The solder tails of a network jack hang over an earthed steel floor, and I want an insulator on that floor in case some are long or carry a solder peak. The cable's side must hold off 1.5 kV.

Take the front of the steel tray as y = 0 and its centreline as x = 0. Eight tails lie within x ±3.8, in rows at y 13.6 and 15.1, and end about 1.6 mm above the floor. The cable's copper runs on along the board to y 19.2, within x ±7.2. The board's underside is 2.7 mm above the floor. Two standoffs, 4 mm across, stand at (-12.8, 7.6) and (12.8, 6.6). Air is 40 °C at the inlet, and the material must be rated V-0. It must stay put without fasteners. 10,000 a year.

The air gap does most of the insulating; this piece covers its scatter, so it should be thin and must not creep away. I use self-adhesive polycarbonate film, V-0 grade, 0.25 mm thick. Even if a tail touched it, 1.5 kV would be 6 kV per mm, well within what the material bears. It leaves about 1.4 mm of air below a normal tail.

The outline is 20 x 18 mm. Centred at y 17.5, it covers y 8.5 to 26.5, which is 5 mm ahead of the first tails and 7 mm past the end of the cable's copper. Sideways it passes that copper by 2.8 mm and still clears both standoffs.

A steel-rule die cuts it from sheet. The corners have a 1 mm radius, so that they don't lift and peel.

The model, in CadQuery:

```python
"""Film. The origin is the middle of its underside, which lies on the tray's floor at x = 0, y = 17.5."""

import cadquery as cq

FILM_W = 20
FILM_L = 18
FILM_T = 0.25
FILM_R = 1

result = (
    cq.Workplane("XY")
    .rect(FILM_W, FILM_L)
    .extrude(FILM_T)
    .edges("|Z")
    .fillet(FILM_R)
)
```
